This is the tilting housing of a drone's camera, 120 a year. The datum is where the tilt axis crosses the camera's line of sight. The camera is 28 mm square, from 18 mm ahead to 14 mm behind, with a 24 mm lens reaching 36.5 mm ahead. A glass window, 31 × 1.5 mm, must shut the front against rain. The fork's arms stand 30 mm to either side and its bridge is 36 mm above. On one arm sits a motor, 28 mm across, reaching 14 mm inward. On the other is a 10 × 19 × 5 mm bearing, whose outer face is 29 mm from the datum. The housing tilts from 20° up to 90° down. A separate cap closes the back with two screws and presses the camera forward with up to 32 N.

Many seats at odd depths in a thin round shell suit sintered PA12, painted dark. Only the bearing's seat needs more accuracy, so it is bored afterwards to 19.05 mm and the bearing is bonded in.

The shell has a radius of 34 mm, which turns 2 mm under the bridge, and flat sides at ±29 mm, 1 mm inside the arms. The wall is 1.8 mm.

It is cut off 18 mm behind the datum. Through that opening the camera slides into a 28.4 mm square pocket and seats on its front wall, so the cap's force holds it without screws. Two bosses with 1.7 mm pilot holes, 24 mm above and below the axis, take the cap's screws. Each is a block 7 mm wide that runs out to the shell over its whole length of 10 mm. A round boss of 7 mm would meet the shell only over its last 1.2 mm, on some 4 mm², and half the cap's 32 N, pulling 3 mm to the side of that sliver, would bend it at about 58 MPa, where PA12 breaks at about 48 MPa. The block's root measures 7 × 10 mm, and the same 16 N, at most 7 mm to its side, bends it at only about 1 MPa.

A 36 mm hood reaches 40 mm ahead to cover the lens. The window lies in its 31.4 mm recess, 1 mm behind the rim, which guards the glass. A 28.2 mm cup takes the motor, and a 16.5 mm hole behind the bearing lets the camera's lead in.

CAD program (build123d, mm):

```python
"""Ball."""

from build123d import *

PLAY = 0.2  # of the camera at each side, and of the motor across its cup
BALL_R = 34
BALL_HALF = 29
BALL_SPLIT = 18
HOOD, CAMERA, LENS_D, WINDOW = (36, 40), (28, -18, 14), 24, (31, 1.5)
TILT_MOTOR = (28, 14)
YOKE = (30, 39, 19, 36, 45)  # inside, outside, radius of the cheeks, underside and top of the bridge


def block(x0, x1, y0, y1, z0, z1):
    return Solid.make_box(x1 - x0, y1 - y0, z1 - z0, Plane((x0, y0, z0)))


def rod(start, end, d):
    start, end = Vector(start), Vector(end)
    return Solid.make_cylinder(d / 2, (end - start).length, Plane(start, z_dir=end - start))


def flat_face(wire):
    face = Face(wire)
    return face if face.normal_at().Z > 0 else -face


def turned(profile, axis=Axis.X):
    """A solid of revolution from points (along, radius) about x, or (radius, along) about z."""
    with BuildPart() as part:
        with BuildSketch(Plane.XY if axis == Axis.X else Plane.XZ):
            add(flat_face(Wire.make_polygon(profile)))
        revolve(axis=axis)
    return part.part


BALL_SCREW_Z, BALL_SEAT = 24, (19.05, 5)  # a 6800 bearing is bonded in the seat


def ball_body(wall=0.0):
    with BuildPart() as part:
        with BuildSketch(Plane.YZ):
            Circle(BALL_R - wall)
            Rectangle(2 * (BALL_HALF - wall), 50, align=(Align.CENTER, Align.MIN), mode=Mode.INTERSECT)
        revolve(axis=Axis.Y)
    return part.part.rotate(Axis.Y, -45)


def ball_shell(start, end, kept):
    with BuildPart() as part:
        add(ball_body())
        add(block(start, end, -50, 50, -50, 50), mode=Mode.INTERSECT)
        add(ball_body(1.8).cut(*kept), mode=Mode.SUBTRACT)
    return part.part


half, front, _ = CAMERA[0] / 2 + PLAY, *CAMERA[1:]
cup = YOKE[0] - TILT_MOTOR[1]
kept = [block(front - 2, 10, -half - 1.6, half + 1.6, -half - 1.6, half + 1.6), rod((-40, 0, 0), (front, 0, 0), LENS_D + 4.5), rod((0, half + 0.2, 0), (0, 40, 0), TILT_MOTOR[0] + 3.4),
        rod((0, 6.5 - BALL_HALF, 0), (0, -40, 0), 23),         *[block(8, 40, -3.5, 3.5, *sorted((side * (BALL_SCREW_Z - 3.5), side * 40))) for side in (1, -1)]]  # the screws' bosses run out to the shell over their whole length
with BuildPart() as part:
    add(ball_shell(-50, BALL_SPLIT, kept))
    add(turned([(-HOOD[1], 0), (-27, 0), (-27, HOOD[0] / 2), (1 - HOOD[1], HOOD[0] / 2), (-HOOD[1], HOOD[0] / 2 - 1)]))
    add([block(front, 30, -half, half, -half, half), rod((-50, 0, 0), (0, 0, 0), LENS_D + 1), rod((-50, 0, 0), (WINDOW[1] + 1 - HOOD[1], 0, 0), WINDOW[0] + 0.4)], mode=Mode.SUBTRACT)
    add(rod((0, cup, 0), (0, 40, 0), TILT_MOTOR[0] + PLAY), mode=Mode.SUBTRACT)
    add([rod((0, BALL_SEAT[1] - BALL_HALF, 0), (0, -40, 0), BALL_SEAT[0]), rod((0, 0, 0), (0, -40, 0), 16.5)], mode=Mode.SUBTRACT)
    add([rod((9, 0, z), (40, 0, z), 1.7) for z in (BALL_SCREW_Z, -BALL_SCREW_Z)], mode=Mode.SUBTRACT)

result = part.part
```
